This sheet is the floor of a six-arm camera aircraft's body. Datum: its centre, x right, y rearward. Pairs of cheeks stand on it at 60° steps from +x, 19 mm either side of each arm's line. Their M2.5 threads lie 57, 91.5 and 127 mm out along that line for the two arms on x, and 128.5 and 164 mm for the other four. M2.5 posts stand at (0, -149), (±15.5, 161.5), (±58, ±99.5) and (±50, ±14.5). Two leg sockets and four hangers for the gimbal's rails sit against the underside, screwed through the same holes into cheeks and posts; a landing on one foot brings 140 N, and gimbal and camera weigh 36 N. Boards use centred M3 squares: 30.5 mm, sides along x and y, and 45 mm, turned 45°. Battery and boards weigh 12 N; 20 mm straps hold the battery. Each arm pulls outward with up to 400 N. Arms swing down past the edge, so stop 6 mm inside their pivots, at radii 138 and 175 mm. Leads must pass between each pair of cheeks. Outdoor use; 2,000 a year; cost matters.

The main load lies in the sheet's own plane, so a thin flat plate will do. I take 1.5 mm phenolic laminate, which is cheap, and rout it, since 2,000 a year with this many openings needs no press tool.

The outline runs out into six ends 48 mm wide, which stop 7.5 mm inside the pivots. Between each pair of cheeks a 28 x 24 mm window passes the leads. At least 12 mm of sheet stays on each side of it: 400 / (2 x 12 x 1.5) = 11 MPa.

Two slots, 70 x 5 mm and 21 mm either side of the middle, take the straps and let the battery shift for balance. Screw holes are 2.7 mm for M2.5 and 3.2 mm for M3. Further windows, lead slots and two rows of slanted vents open the rest of the floor.

The model, in build123d:

```python
"""Bottom plate."""

import math
from build123d import *

ARMS = range(6)
ARM_STEP = 60
SIDE_ARMS = (0, 3)
SIDE_PIVOT, CORNER_PIVOT = 138, 175  # from the centre; the body is longer than it is wide
PLATE_T = 1.5
M25_CLEAR = 2.7
M3_CLEAR = 3.2
CHEEK_T, CHEEK_GAP = 5, 33
CHEEK_Y = (CHEEK_GAP + CHEEK_T) / 2
CHEEK_SCREWS = (-46.5, -11)
TAIL_SCREW = -81
PLATE_END, PLATE_END_W = -7.5, 48
PAD_W = 30.4
PAD_BACK = -43
PAD_BEVEL = 8.5
PAD_PLAY = 0.2
EDGE_POSTS = [(0, -149), (-15.5, 161.5), (15.5, 161.5)]
WAIST_POST, LEG_POST = (58, 99.5), (50, 14.5)
REAR_EDGE = [(0, 170, 70), (27, 163.5, 30), (49, 143, 12)]
WAIST_EDGE = [(103, 111, 25), (71, 50, 30)]
FRONT_EDGE = [(41, -141, 15), (0, -156, 30)]
PLATE_CORNER_R = 2
DROP_WINDOW = [(30.5, 5, 4), (39, 6, 4), (48, 22, 8), (44, 35, 5), (30.5, 34, 5)]
DIAMOND_WINDOW = [(0, -84, 4), (10, -79, 4), (37, -102, 4), (10, -127, 4), (0, -121, 4)]
WIRE_D, WIRE_HOLES = 18, [(63, 0), (51.5, 62), (51.5, -62)]
NOSE_HOLE = (-134, 14)
SPARE_HOLES = [(23.5, -74), (37, -74), (23.5, -121), (37, -121), (23.5, 153), (37, 146), (27, 55), (68, 24), (86, 24), (68, -24), (86, -24)]
TRAY_HOLES, TRAY_D = [(30, -79), (30, -124)], 5
VENT_L, VENT_W, VENT_X, VENT_Y, VENT_STEP, VENTS, VENT_ANGLE = 22, 5, 12, 76, 16, 5, 45
BOARD_SQUARES = {30.5: 45, 45: 0}  # M3 patterns of flight controllers and distribution boards, and the angle of a first hole
BATTERY_SLOT = (70, 5, 21)  # length, width, distance from the centre
WEDGE_WINDOW = [(0, -75, 3), (25, -50, 2.5)]
LEAD_SLOTS = [(12, 59, 14, 6, 90), (9, 151, 9, 6, 0)]  # x, y, length, width, angle
BAY_WINDOW = (-29, 28, 24, 4)  # between the cheeks: x, length, width, corner radius


def turned(x, y, angle):
    return tuple(Vector(x, y).rotate(Axis.Z, angle))[:2]


def fourfold(x, y):
    return [(sx * x, sy * y) for sx in (1, -1) for sy in (1, -1)]


def twofold(points):
    return [(s * x, y) for x, y in points for s in (1, -1)]


def pivot_radius(arm):
    return SIDE_PIVOT if arm in SIDE_ARMS else CORNER_PIVOT


def on_station(arm, x, y):
    return turned(pivot_radius(arm) + x, y, ARM_STEP * arm)


def rounded(corners):
    """A face through corners (x, y, radius)."""
    with BuildSketch(mode=Mode.PRIVATE) as sketch:
        Polygon(*[c[:2] for c in corners], align=None)
        for x, y, radius in corners:
            if radius:
                fillet(sketch.vertices().sort_by_distance((x, y, 0))[0], radius)
    return sketch.sketch


def mirrored(half):
    """Corners of a right half, followed by those of the left."""
    return [*half, *[(-x, *rest) for x, *rest in reversed(half) if x]]


POSTS = [*EDGE_POSTS, *fourfold(*WAIST_POST), *fourfold(*LEG_POST)]
CHEEK_HOLES = [on_station(k, x, s * CHEEK_Y) for k in ARMS for s in (1, -1) for x in CHEEK_SCREWS]
TAIL_HOLES = [on_station(k, TAIL_SCREW, s * CHEEK_Y) for k in SIDE_ARMS for s in (1, -1)]


def pad_corners(play, front):
    half, back = PAD_W / 2 + play, PAD_BACK - play
    return [(front, half), (back + PAD_BEVEL, half), (back, half - PAD_BEVEL), (back, PAD_BEVEL - half), (back + PAD_BEVEL, -half), (front, -half)]


def plate_outline(notched):
    """The sheet's edge; notched would cut a recess into each of the six ends, which this sheet does without."""
    def end(arm):
        middle = pad_corners(PAD_PLAY, PLATE_END) if notched else []
        return [(*on_station(arm, x, y), PLATE_CORNER_R) for x, y in [(PLATE_END, PLATE_END_W / 2), *middle, (PLATE_END, -PLATE_END_W / 2)]]
    front_waist = [(x, -y, r) for x, y, r in reversed(WAIST_EDGE)]
    return rounded(mirrored([*REAR_EDGE, *end(1), *WAIST_EDGE, *end(0), *front_waist, *end(5), *FRONT_EDGE])[::-1])


def drop_windows():
    return [rounded([(sx * x, sy * y, r) for x, y, r in DROP_WINDOW][::sx * sy]) for sx, sy in fourfold(1, 1)]


with BuildPart() as plate:
    with BuildSketch():
        add(plate_outline(notched=False))
        add(rounded(mirrored(DIAMOND_WINDOW)[::-1]), mode=Mode.SUBTRACT)
        add(rounded(mirrored(WEDGE_WINDOW)), mode=Mode.SUBTRACT)
        add(drop_windows(), mode=Mode.SUBTRACT)
        for x, y, length, width, angle in LEAD_SLOTS:
            with Locations(*twofold([(x, y)])):
                SlotOverall(length, width, rotation=angle, mode=Mode.SUBTRACT)
        with Locations(*twofold([(BATTERY_SLOT[2], 0)])):
            SlotOverall(*BATTERY_SLOT[:2], rotation=90, mode=Mode.SUBTRACT)
        for side in (1, -1):  # herringbone vents
            with Locations(*[(side * VENT_X, VENT_Y + k * VENT_STEP) for k in range(VENTS)]):
                SlotOverall(VENT_L, VENT_W, rotation=side * VENT_ANGLE, mode=Mode.SUBTRACT)
        with Locations(*twofold(WIRE_HOLES[1:])):
            Circle(WIRE_D / 2, mode=Mode.SUBTRACT)
        with Locations((0, NOSE_HOLE[0])):
            Circle(NOSE_HOLE[1] / 2, mode=Mode.SUBTRACT)
        with Locations(*[Location(on_station(k, BAY_WINDOW[0], 0), ARM_STEP * k) for k in ARMS]):
            RectangleRounded(*BAY_WINDOW[1:], mode=Mode.SUBTRACT)
        with Locations(*twofold(TRAY_HOLES)):
            Circle(TRAY_D / 2, mode=Mode.SUBTRACT)
        for square, angle in BOARD_SQUARES.items():
            with PolarLocations(square / math.sqrt(2), 4, angle):
                Circle(M3_CLEAR / 2, mode=Mode.SUBTRACT)
        with Locations(*POSTS, *CHEEK_HOLES, *TAIL_HOLES, *twofold(SPARE_HOLES[:4])):
            Circle(M25_CLEAR / 2, mode=Mode.SUBTRACT)
    extrude(amount=PLATE_T, dir=(0, 0, 1))

result = plate.part
```
